- Job: close a micro servo's gear room, carry the output shaft and hold the servo to its frame.
- Datum: seam with the 22.0 x 11.8 middle case, z up, origin mid-case. The seam is also the mounting face.
- Frame: opening 22.3 x 12.2; two 1.7 screws 27.5 apart on x; 35 overall.
- Output gear, x = 4.8: wheel 9.42 dia, z = 3.35 to 7.0, with a groove round the journal, 6.5 dia, from z = 4.8 up; journal 4.0. Its 30° lug (radius 2.0 to 3.25, z = 4.8 to 6.35) points to +x at neutral and must stop at ±95°. Stall 98 mN·m.
- Gear pin, x = -1.1: 1.0 dia, top z = 8.3, 16 N sideways. Its gear: 9.2 dia to z = 3.15, then 3.68 to z = 7.05.
- Lower wheels on both axes: up to 9.5 dia. Case's guide lips, to z = 1.6: outer faces x = -9.9, y = ±4.8.
- Case pegs, 1.0 x 0.9: (9.5, 4.4), (-9.5, -4.4). Screws, 1.0 dia, from below to z = 3.6: (9.5, -4.4), (-9.5, 4.4).
- See-through blue; used in the dry, but the gears inside are greased; no side cores; 200,000 a year.

The gears must show and the mould opens only along z, so this is one clear ABS moulding with its gear rooms open downwards.

The body is 22.0 x 11.8 mm. Walls are thinned to 0.9 mm where the wheels pass, which leaves over 0.2 mm beside the largest. A turret and a smaller lobe rise only over the tall gears, and the rest of the roof stays at 5.1 mm.

A collar inside the turret lengthens the output bearing to 1.6 mm, lead-in included, with 0.06 mm of play. Under it a curved rib fills the arc that the lug must not enter. At stall the lug presses on it with 98 / 2.6 = 38 N.

The pin's socket runs up into a small boss on the lobe. Without the boss, a socket 1.25 mm deep would break through the 1.0 mm roof.

The tabs are 1.1 mm thick and 31 mm overall, with 1.9 mm holes. The case screws cut their own thread in 0.8 mm holes, so no inserts are needed. They leave the ABS round them under stress, and some greases crack it there, so the gears' grease must be one that its maker passes for ABS.

CAD program (CadQuery, mm):

```python
"""Top cover. Gear cover with turret, lobe, pin boss and both mounting tabs; z = 0 at the top seam."""

import math
import cadquery as cq

LENGTH, WIDTH = 22.0, 11.8
BASE_H, MIDDLE_H, COVER_H, TURRET_H = 4.0, 9.3, 5.1, 3.0
CORNER_R, EDGE_R = 1.2, 0.5
WALL, GEAR_WALL, FLOOR = 1.0, 0.9, 1.0
DRAFT = 0.55
TURRET_R, LOBE_R = 5.85, 2.9
BOSS_D, BOSS_H, BOSS_EDGE_R = 1.9, 1.1, 0.25
BOSS_DIMPLE_D, BOSS_DIMPLE_H = 1.1, 0.1
TAB_SPAN, TAB_T, TAB_ROOT_W, TAB_TIP_W, TAB_CORNER_R = 31.0, 1.1, 10.0, 8.6, 0.9
MOUNT_PITCH, MOUNT_D = 27.5, 1.9  # for the 1.7 mm mounting screws of a micro servo
BOTTOM_SEAM = BASE_H
TOP_SEAM = BOTTOM_SEAM + MIDDLE_H
ROOF = TOP_SEAM + COVER_H
TURRET_TOP = ROOF + TURRET_H
CEILING = TURRET_TOP - FLOOR
DECK_SINK = 0.7  # the deck is a tray, in which the first wheel lies
DECK_TOP = TOP_SEAM - DECK_SINK
POST_INSET, POST_R = 1.5, 1.45
POST_X, POST_Y = LENGTH / 2 - POST_INSET, WIDTH / 2 - POST_INSET
SCREW_AT = [(POST_X, -POST_Y), (-POST_X, POST_Y)]
PEG_AT = [(POST_X, POST_Y), (-POST_X, -POST_Y)]
SCREW_PILOT_D = 0.8
PEG_HOLE_D = 1.1
LEAD_IN, LEAD_IN_W, EDGE_BREAK = 0.3, 0.2, 0.1  # lead-ins: their length, and their width on small bores and pegs
FIT = 0.05  # on the diameter of spigots
PIN_SLIP = 0.02
JOURNAL_RUN = 0.06
INSIDE_R, ROOM_CORNER_R = 0.2, 0.3
OUTPUT_X = 4.8
PIN_CENTRES = 5.9
PIN_X = OUTPUT_X - PIN_CENTRES
END_PLAY = 0.05
WHEEL_GAP = 0.3
OUTPUT_GAP = 0.2
WHEEL_1_T, WHEEL_2_T, WHEEL_3_T, OUTPUT_WHEEL_T = 0.8, 0.8, 1.45, 3.65
PIN_D = 1.0
PIN_SOCKET_H = 1.25
PIN_BOSS_H = 0.15
GEAR_1_Z = DECK_TOP + PIN_BOSS_H + END_PLAY
GEAR_2_Z = GEAR_1_Z + WHEEL_1_T + WHEEL_GAP
GEAR_3_Z = GEAR_2_Z + WHEEL_2_T + WHEEL_GAP
OUTPUT_Z = GEAR_3_Z + WHEEL_3_T + OUTPUT_GAP
SHAFT_D = 4.0
TRAVEL, OVERTRAVEL = 90, 5  # each way from neutral
COLLAR_H = 0.6  # lengthens the output bearing inside the turret
LUG_ANGLE, GROOVE_D, GROOVE_H, STOP_GAP = 30, 6.5, 2.2, 0.15  # collar and stop run in a groove of the last wheel
SLOPE = math.tan(math.radians(DRAFT))


def polar(radius, angle):
    return radius * math.cos(angle), radius * math.sin(angle)


def drafted(outline, height, edge_r):
    """The outline, raised from z = 0, narrowing by the draft and rounded at its far end."""
    far_end = outline(height * SLOPE).moved(cq.Location((0, 0, height)))
    return cq.Workplane("XY").placeSketch(outline(0), far_end).loft(ruled=True).edges(">Z").fillet(edge_r)


def cone(x, y, z, r0, r1, height):
    return cq.Workplane(obj=cq.Solid.makeCone(r0, r1, height, cq.Vector(x, y, z)))


def cylinder(x, y, z, radius, height):
    return cq.Workplane("XY", origin=(x, y, z)).circle(radius).extrude(height)


def dome(x, radius, z0, z1, edge_r=0.0):
    """A drafted round tower on the centre line, with a rounded top edge."""
    tower = cone(x, 0, z0, radius, radius - (z1 - z0) * SLOPE, z1 - z0)
    return tower.edges(">Z").fillet(edge_r) if edge_r else tower


def case_outline(inset):
    return cq.Sketch().rect(LENGTH - 2 * inset, WIDTH - 2 * inset).vertices().fillet(CORNER_R - inset)


def room_outline(inset):
    """The room inside the walls, between the four corner posts."""
    return (
        cq.Sketch()
        .rect(LENGTH - 2 * (WALL + inset), WIDTH - 2 * (WALL + inset))
        .push(SCREW_AT + PEG_AT)
        .circle(POST_R + inset, mode="s")
        .reset()
        .clean()
        .vertices()
        .fillet(ROOM_CORNER_R - inset)
    )


def mouth(x, y, z, diameter):
    """The lead-in of a small bore that runs up from z."""
    return cone(x, y, z, diameter / 2 + LEAD_IN_W, diameter / 2, LEAD_IN)


def rims(part, z, diameter):
    """The round edges of one diameter at one height."""
    return part.edges("%CIRCLE").filter(
        lambda e: abs(e.Center().z - z) < 1e-4 and abs(2 * e.radius() - diameter) < 1e-4
    )


top, ceiling, sunk = TURRET_TOP - TOP_SEAM, CEILING - TOP_SEAM, COVER_H - FLOOR
cover = (
    drafted(case_outline, COVER_H, EDGE_R)
    .union(dome(OUTPUT_X, TURRET_R, sunk, top, EDGE_R))
    .union(dome(PIN_X, LOBE_R, sunk, top, EDGE_R))
    .union(dome(PIN_X, BOSS_D / 2, top, top + BOSS_H, BOSS_EDGE_R))
)
cover = rims(cover, top, BOSS_D).fillet(BOSS_EDGE_R)
cover = cover.cut(
    cone(PIN_X, 0, top + BOSS_H - BOSS_DIMPLE_H, BOSS_DIMPLE_D / 2 - BOSS_DIMPLE_H, BOSS_DIMPLE_D / 2, BOSS_DIMPLE_H)
)

# Mounting tabs
root = LENGTH / 2 - EDGE_R
half = [(root, -TAB_ROOT_W / 2), (TAB_SPAN / 2, -TAB_TIP_W / 2), (TAB_SPAN / 2, TAB_TIP_W / 2), (root, TAB_ROOT_W / 2)]
tabs = (
    cq.Workplane("XY")
    .polyline(half + [(-x, -y) for x, y in half])
    .close()
    .extrude(TAB_T)
    .edges("|Z")
    .edges("<X or >X")
    .fillet(TAB_CORNER_R)
)
mounts = cq.Workplane("XY").rarray(MOUNT_PITCH, 1, 2, 1).circle(MOUNT_D / 2).extrude(TAB_T)
cover = cover.union(tabs).cut(mounts)

# Rooms for the wheels, the output gear and its pinion; the side walls are hollowed where the wheels pass
cover = (
    cover.cut(drafted(room_outline, sunk, INSIDE_R))
    .cut(dome(PIN_X, WIDTH / 2 - GEAR_WALL, 0, sunk, INSIDE_R))
    .cut(dome(OUTPUT_X, WIDTH / 2 - GEAR_WALL, 0, ceiling, INSIDE_R))
    .cut(dome(PIN_X, LOBE_R - GEAR_WALL, sunk - INSIDE_R, ceiling))
)

# The output bearing's collar, and under it a curved rib whose two ends stop the output gear's lug
bore, collar = SHAFT_D + JOURNAL_RUN, ceiling - COLLAR_H
start, stop = TRAVEL + OVERTRAVEL + LUG_ANGLE / 2, OUTPUT_Z + OUTPUT_WHEEL_T - GROOVE_H + OUTPUT_GAP - TOP_SEAM
inner, outer = SHAFT_D / 2 + STOP_GAP, GROOVE_D / 2 - STOP_GAP
a0, a1, a2 = [math.radians(a) for a in (start, 180, 360 - start)]
rib = (
    cq.Workplane("XY", origin=(OUTPUT_X, 0, stop))
    .moveTo(*polar(outer, a0))
    .threePointArc(polar(outer, a1), polar(outer, a2))
    .lineTo(*polar(inner, a2))
    .threePointArc(polar(inner, a1), polar(inner, a0))
    .close()
    .extrude(collar - stop)
)
cover = cover.union(cylinder(OUTPUT_X, 0, collar, outer, COLLAR_H)).union(rib)

# Output bearing, pin socket, screw pilots and peg sockets
cover = (
    cover.cut(cylinder(OUTPUT_X, 0, collar, bore / 2, top - collar))
    .cut(cone(OUTPUT_X, 0, collar, SHAFT_D / 2 + STOP_GAP, bore / 2, LEAD_IN))
    .cut(cylinder(PIN_X, 0, ceiling, (PIN_D + PIN_SLIP) / 2, PIN_SOCKET_H))
    .cut(mouth(PIN_X, 0, ceiling, PIN_D + PIN_SLIP))
)
for x, y in SCREW_AT:
    cover = cover.cut(cylinder(x, y, 0, SCREW_PILOT_D / 2, COVER_H)).cut(mouth(x, y, 0, SCREW_PILOT_D))
for x, y in PEG_AT:
    cover = cover.cut(cone(x, y, 0, PEG_HOLE_D / 2, PEG_HOLE_D / 2 - SLOPE * sunk, sunk))
    cover = cover.cut(mouth(x, y, 0, PEG_HOLE_D - FIT))
cover = rims(cover, COVER_H, SCREW_PILOT_D).chamfer(EDGE_BREAK)

result = cover
```
